A lifting column has a flat spine, 10 mm thick, 100 wide and 562 tall, that bends too easily under its overhung head; this piece stiffens it along the front edge and screens the ball screw. Datum is the screw's axis at the spine's foot, x right and z up. The spine occupies x = -26 to -16, and its front edge has M4 threads at x = -21, z = 140, 230, 320 and 410. The end of the supporting arm lies flush with that edge, from x = -86 to -26 and z = 20 to 96, with M4 threads at x = -71, z = 36 and 80. In front of that edge the head moves up and down from x = 26 rightward, and it loads the spine with up to 20 N m. A fixed cover takes over the screening above z = 498. The piece is in the operator's view. The yearly need is 40.

Bending acts across the spine's thin side, where it has only 100 x 10³ / 12 = 8,300 mm⁴. A plate set on edge is the lightest cure. At its narrowest stiffening section, 52 mm wide and 6 thick, it adds 70,000 mm⁴, and it widens downward as it nears the arm, to about 88 mm at z = 124.

At the foot it spreads to 104 mm and covers the arm's end, so two screws there tie spine and arm together directly, besides the four along the spine. All six holes are 4.5 mm.

The right edge stays at x = 4, 22 mm from the moving head. A tongue 30 mm wide carries on from z = 438 to 498, where the fixed cover begins, and screens the screw from the front. It does not keep fingers out altogether: right of x = 4 the screw's side stays open for the head, and a finger can reach it round the edge. The column needs a warning sign there against reaching in while it runs.

It is a flat piece of 5052: laser-cut, drilled and anodised black. The taper's bend is rounded to 40 mm and the outer corners to 3 or more, as it is in view and gets touched.

The model, in build123d:

```python
"""Front cheek."""

from build123d import *

CLEAR = {3: 3.4, 4: 4.5, 5: 5.5, 6: 6.6}
SLOT_Z = 668
BEAM_Y = 390
BLOCK_H = 28
ARM_X = 280
CARRIAGE_T = 10
ARM_L = 266
ARM_NOSE_SCREWS = (-15, 22)
SCREW_X, SCREW_Y, COLUMN_Z = 336, 120, 610
SPINE_X = (-26, -16)
SPINE_Y = (-34, 66)
CHEEK_T, CHEEK_EDGE, CHEEK_Z = 6, 4, (12, 438)
CHEEK_BACK = ((-48, 438), (-84, 124), (-100, 96))  # the tapered edge, from the top
CHEEK_SCREWS_Z = (140, 230, 320, 410)
SHROUD_Z = 498
CARRIAGE_Y = BEAM_Y - BLOCK_H
ARM_FRONT = -CARRIAGE_T - ARM_L
PX = (1, 0, 0)
PY = (0, 1, 0)
NY = (0, -1, 0)
PZ = (0, 0, 1)
DOWN = (Align.CENTER, Align.CENTER, Align.MAX)


def pm(size, about=0):
    return (about - size, about + size)


def grid(*axes):
    """Every point with one of the given x, one of the given y and one of the given z."""
    xs, ys, zs = (a if isinstance(a, (tuple, list)) else (a,) for a in axes)
    return [(x, y, z) for x in xs for y in ys for z in zs]


def moved(points, x=0, y=0, z=0):
    return [(a + x, b + y, c + z) for a, b, c in points]


def on(point, normal=PZ, x=None):
    """A place at a point, with its z along the normal."""
    return Location(Plane(point, x_dir=x or (PY if abs(normal[0]) == 1 else PX), z_dir=normal))


def drill(points, normal, d, depth, lead=0):
    """Holes into the face that looks along the normal."""
    with Locations(*[on(p, normal) for p in points]):
        Cylinder(d / 2, depth, align=DOWN, mode=Mode.SUBTRACT)
        if lead:
            Cone(d / 2, d / 2 + lead, lead, align=DOWN, mode=Mode.SUBTRACT)


def outline(plane, *corners):
    """A polygon; a third number rounds that corner."""
    with BuildSketch(plane) as shape:
        Polygon(*[c[:2] for c in corners], align=None)
        for x, y, *radius in corners:
            if radius:
                fillet(shape.vertices().sort_by_distance((x, y, 0))[0], radius[0])
    return shape.sketch


def across_y(y):
    """The plane at y whose sketch axes are x and z."""
    return Plane.XZ.offset(-y)


ARM_NOSE = grid(ARM_NOSE_SCREWS[0], ARM_FRONT, pm(ARM_NOSE_SCREWS[1]))
SPINE_MID = sum(SPINE_X) / 2
CHEEK_BOLTS = [grid(SPINE_MID, y, CHEEK_SCREWS_Z) for y in SPINE_Y]


def arm_to_column(points):
    return moved(points, ARM_X - SCREW_X, CARRIAGE_Y - SCREW_Y, SLOT_Z - COLUMN_Z)


with BuildPart() as cheek:  # its tongue covers the screw up to the coupling cover
    top, knee, heel = CHEEK_BACK
    tongue = (CHEEK_EDGE, SHROUD_Z, 3), (SPINE_X[0], SHROUD_Z, 3), (SPINE_X[0], CHEEK_Z[1], 6)
    extrude(outline(across_y(SPINE_Y[0]), (heel[0], CHEEK_Z[0], 3), (CHEEK_EDGE, CHEEK_Z[0], 3), *tongue, (*top, 3), (*knee, 40), (*heel, 10)), CHEEK_T, dir=NY)
    drill(CHEEK_BOLTS[0] + arm_to_column(ARM_NOSE), PY, CLEAR[4], CHEEK_T)

result = cheek.part
```
